Behind an opening in its skirt, an indoor robot has two charging contacts and an infrared eye. One part holds all three and insulates the contacts from the frame.

Datum: the underside and the straight outer edge of a 6 mm steel plate, on the robot's centreline.

- The plate has two M4 threads from below, 22 mm to either side and 9.5 mm in from the edge.
- The contacts' backs lie 5.5 mm outside the edge, their middles 12 and 39 mm up. Each has M3 threads in its back: two for fixing, 12 mm to either side, and one in the middle for its terminal.
- The terminal is a brass hexagon, 5.5 mm across flats. It must clamp directly on the contact, for 7 A at 24 V.
- The eye has an M10 × 1 thread and sits 69 mm up.
- The dock presses on each contact with 10 N.
- Room above the datum: 95 mm.
- Under the plate, on the centreline, hangs the fork of a small wheel. It is 30 mm wide and begins 18.5 mm in from the edge.

We need 3,000 a year.

The contacts stand upright in front of the plate's edge and the screws go up into its underside, so the part is an angle. Polycarbonate insulates and is tough, and it can be extruded to order as an angle section. At 3,000 a year, a sawn length drilled in a jig needs no mould.

It is 60 mm wide, with a 23 mm foot under the plate, a wall 90 mm high and 5 mm of thickness throughout. The wall passes 0.5 mm in front of the plate's edge. The foot reaches 23 − 5.5 = 17.5 mm in from that edge, which leaves 1 mm to the wheel's fork. A 24 mm foot would butt against the fork, with no gap for tolerances. The dock's two forces give 10 × 39 + 10 × 12 = 510 N mm at the plate's underside, on 60 × 5² / 6 = 250 mm³: 2 MPa.

Each contact has two 3.4 mm fixing holes. Between them an 8 mm hole lets the terminal pass freely. No plastic lies in the joint that carries the current, so creep can't loosen it. The hole for the eye is threaded, and 5 mm gives it five turns.

The model, in CadQuery:

```python
"""Contact carrier.

z counts from the floor and -y points out of the robot. The plate's underside is at z = 96 and its outer edge at y = -226.5.
"""

import cadquery as cq

CONTACT_Z = (108, 135)
DOCK_EYE_Z = 165
DOCK_EYE_D = 10
CASTER_H = 96
CARRIER_Y = -232
CARRIER_T = 5
CARRIER_SIZE = (60, 23, 90)  # the foot ends 1 mm short of the wheel's fork
CARRIER_SCREW = (22, -217)
CONTACT_PITCH = 24
CARRIER_Z = CASTER_H - CARRIER_T
TERMINAL_HOLE = 8

CONTACT_SCREWS = [(s * CONTACT_PITCH / 2, z) for z in CONTACT_Z for s in (-1, 1)]
CARRIER_SCREWS = [(s * CARRIER_SCREW[0], CARRIER_SCREW[1]) for s in (-1, 1)]

width, foot, height = CARRIER_SIZE
carrier = (
    cq.Workplane("YZ", origin=(0, CARRIER_Y, CARRIER_Z))
    .polyline([(0, 0), (foot, 0), (foot, CARRIER_T), (CARRIER_T, CARRIER_T), (CARRIER_T, height), (0, height)])
    .close()
    .extrude(width / 2, both=True)
)

wall = cq.Workplane("XZ", origin=(0, CARRIER_Y, 0))
carrier = carrier.cut(wall.pushPoints(CONTACT_SCREWS).circle(3.4 / 2).extrude(-CARRIER_T))
carrier = carrier.cut(
    cq.Workplane("XY", origin=(0, 0, CARRIER_Z)).pushPoints(CARRIER_SCREWS).circle(4.5 / 2).extrude(CARRIER_T)
)

# the terminals pass free: no plastic lies in the joint that carries the current
terminals = (
    cq.Workplane("XZ", origin=(0, CARRIER_Y, 0))
    .pushPoints([(0, z) for z in CONTACT_Z])
    .circle(TERMINAL_HOLE / 2)
    .extrude(-CARRIER_T)
)
dock_eye = cq.Workplane("XZ", origin=(0, CARRIER_Y, DOCK_EYE_Z)).circle(DOCK_EYE_D / 2).extrude(-CARRIER_T)

result = carrier.cut(terminals).cut(dock_eye)
```
